Along each side of a column's front opening, thin cover strips and a plastic slide guide need something solid to screw into. This bar provides it, inside the corner of the side wall.

- Heights are above the floor. The column runs from 25.4 to 3,120.
- Cover strip and top panel, 3 mm thick, lie on the bar's front. Their M6 screws stand 14.3 mm from the side wall, every 175 mm from 157 to 2,957, and at 3,002 and 3,101.
- The slide guide bears on the bar's inner edge, 28.6 mm from the wall. Its M4 screws enter 9.5 mm, at 265, 865, 1,465, 1,665, 2,265 and 2,865, and 6.35 mm behind the bar's front.
- The bar is welded to the side wall. At 131 and 3,101 a cross bar is welded to its inner edge.
- Only light covers and a sliding apron load it.
- 40 a year, for indoor use near welding.

A long straight piece with only holes in it is best sawn from flat bar. Mild steel S235, 28.575 × 12.7 mm, fits as it comes: the width puts the guide at 28.6 mm from the wall, with no machining. It is 3,094.6 mm long, the column's full height.

The 12.7 mm thickness gives the M6 screws two diameters of thread. It also leaves 4.35 mm of steel on either side of the M4 threads in the edge.

Nineteen M6 holes go right through on the centreline. Six M4 holes are tapped 11 mm deep from the edge. At 865 and 2,265 they pass the M6 holes at 857 and 2,257 with 3 mm between them, so both sets are drilled in one jig.

The part in build123d (millimetres):

```python
"""Front bar, drawn lying down: X is the height above the floor, and the inner edge faces -Y."""

from functools import cache
from build123d import *

T8 = 7.94
T25 = 25.4
PITCH = {3: 0.5, 4: 0.7, 5: 0.8, 6: 1, 8: 1.25, 10: 1.5, 12: 1.75, 16: 2, 20: 2.5, 24: 3}


def mirrored(*points):
    return [(side * x, y) for x, y in points for side in ((-1, 1) if x else (1,))]


HALF = 470
TOP = 3120
INNER = HALF - T8
BAR_W = 28.575
BAR_T = 12.7
BAR_X = INNER - BAR_W / 2
STRIP_HOLES = [157 + 175 * k for k in range(17)]
CROSS_Z = (131, 3101)
TOP_PANEL_HOLES = mirrored((BAR_X, 3002), (BAR_X, CROSS_Z[1]), (0, CROSS_Z[1]))
GUIDE_Z = (865, 2265)
GUIDE_SLOTS = (-600, 600)
GUIDE_HOLES = sorted((0, *GUIDE_SLOTS))


def drill(points, d, z=0, depth=None, plane=Plane.XY):
    """Plain holes; those at a screw's own diameter are tapped."""
    with Locations(*[plane.location * Pos(x, y, z) for x, y in points]):
        Hole(d / 2, depth)


def tap_blind(points, d, z, depth, plane=Plane.XY):
    drill(points, d, z, depth, plane)
    drill(points, round(d - PITCH[d], 1), z, depth + 3 * PITCH[d], plane)


def block(x, y, z, mode=Mode.ADD):
    """A box between two values on each axis."""
    with Locations((x[0], y[0], z[0])):
        Box(x[1] - x[0], y[1] - y[0], z[1] - z[0], align=Align.MIN, mode=mode)


@cache
def make_front_bar():
    with BuildPart() as part:
        block((T25, TOP), (-BAR_W / 2, BAR_W / 2), (-BAR_T / 2, BAR_T / 2))
        drill([(z, 0) for z in STRIP_HOLES + [z for x, z in TOP_PANEL_HOLES if x > 0]], 6)
        tap_blind([(middle + z, 0) for middle in GUIDE_Z for z in GUIDE_HOLES], 4, BAR_W / 2, 11, Plane.XZ)
    return part.part


result = make_front_bar()
```
